800 a year of these: an open pocket that carries one wrapped pack along a track. Packs are up to 150 across the track, 100 along it and 60 high, and weigh up to 1 kg. They slide in over the rear wall down a ramp, must stop against the front, and must lie level for the suction cups that lift them out.

Datum: centre of the slat it stands on; x forward, z up. Two M5 button screws hold it, at x = 0 and y = 41 and 69, or on the other train at y = -41 and -69. The next slat's pocket follows at 125 mm. Side strips reach in to y = ±88 up to z = 5.5; at the track's ends they rise to z = 24 and stand at ±91. Fixed guides pass over at z = 51; they stand at y = ±80, on either side of the pack. The pocket goes round upside down, and crumbs or cleaning water must not stay in it.

At 800 a year a simple mould pays. Milled from solid, over four fifths of each block would become chips. Acetal is tough and slippery, so packs slide in.

The pocket is 122 mm long, leaving 3 to the next, and 46 high, 5 under the guides. Its sides lean from 168 mm at the sole to 180 at the rim. That clears the strips and lets it leave the mould, with 1.2° of draft on the ends.

The floor is flat for 42 mm at the front, where the screws sit, and then rises to the rear. So it carries on the ramp and brings the pack up against the tall front wall. Four ribs with level tops, 14 mm under the rim, carry the pack over 102 mm, so the longest pack too lies level, with 2 to spare. At 18 under the rim they would be 93 long, 7 short for that pack: its rear edge would rest on the slope, 3 mm too high. They are 1.4 mm thick at the top and 2 at the foot, against a 3 mm wall, to limit sink marks.

All four screw holes are moulded, so one part fits both trains. Nothing inside is undercut, so crumbs and water fall out when the pocket hangs upside down.

CAD program (CadQuery, mm):

```python
"""Pocket. The origin is midway along its length and width, level with its sole and 40 behind the slat's centre; x is forward and z up."""

import math
import cadquery as cq

SIDES = (-1, 1)
CLEAR = {3: 3.4, 4: 4.5, 5: 5.5, 6: 6.6, 8: 9, 10: 11, 12: 13.5}  # ISO 273 clearance holes
LANE_Y = 55
POCKET_L = 122
POCKET_H = 46
POCKET_FOOT = 42
POCKET_LIP = 10
POCKET_W = 180
POCKET_SOLE = 168
POCKET_WALL = 3
POCKET_DRAFT = 1.2
POCKET_SCREW = 40
REST_Y, REST_DEPTH, REST_T = (18, LANE_Y), 14, 1.4  # ribs on which a product up to 100 long lies level
CLEAT_SCREWS = 14


def cos(degrees):
    return math.cos(math.radians(degrees))


def tan(degrees):
    return math.tan(math.radians(degrees))


CLEAT_HOLES = [(0, LANE_Y + s * CLEAT_SCREWS, 0) for s in SIDES]


def pocket_body(wall):
    """A wedge that is deepest at its leading end; with wall, the room inside it."""
    slope = math.degrees(math.atan2(POCKET_H - POCKET_LIP, POCKET_L - POCKET_FOOT))
    knee = POCKET_H - POCKET_LIP + wall * (1 / cos(slope) + tan(slope))
    sections = []
    for z, tail in ((wall, POCKET_L / 2 - POCKET_FOOT + wall * tan(slope / 2)), (knee - 2 * wall * tan(slope), None), (POCKET_H, None)):
        inset = wall + (POCKET_H - z) * tan(POCKET_DRAFT)
        x0, x1 = inset - POCKET_L / 2 if tail is None else tail, POCKET_L / 2 - inset
        width = POCKET_SOLE + (POCKET_W - POCKET_SOLE) * z / POCKET_H - 2 * wall
        sections.append(cq.Workplane("XY", origin=((x0 + x1) / 2, 0, z)).rect(x1 - x0, width).val())
    return cq.Workplane(obj=cq.Solid.makeLoft(sections, True)).clean()


top, foot = POCKET_H - REST_DEPTH, REST_T / 2 + (POCKET_H - REST_DEPTH) * tan(POCKET_DRAFT / 2)
inside = pocket_body(POCKET_WALL).edges("not >Z").fillet(POCKET_WALL / 2)
pocket = pocket_body(0).cut(inside)

for y in (s * at for s in SIDES for at in REST_Y):
    rib = (
        cq.Workplane("YZ", origin=(-POCKET_L / 2, 0, 0))
        .polyline([(y - foot, 0), (y + foot, 0), (y + REST_T / 2, top), (y - REST_T / 2, top)])
        .close()
        .extrude(POCKET_L)
    )
    pocket = pocket.union(rib.intersect(pocket_body(POCKET_WALL / 2)))

screws = (
    cq.Workplane("XY")
    .pushPoints([(POCKET_SCREW, s * y) for s in SIDES for _, y, _ in CLEAT_HOLES])
    .circle(CLEAR[5] / 2)
    .extrude(POCKET_WALL)
)
pocket = pocket.cut(screws)

result = pocket
```
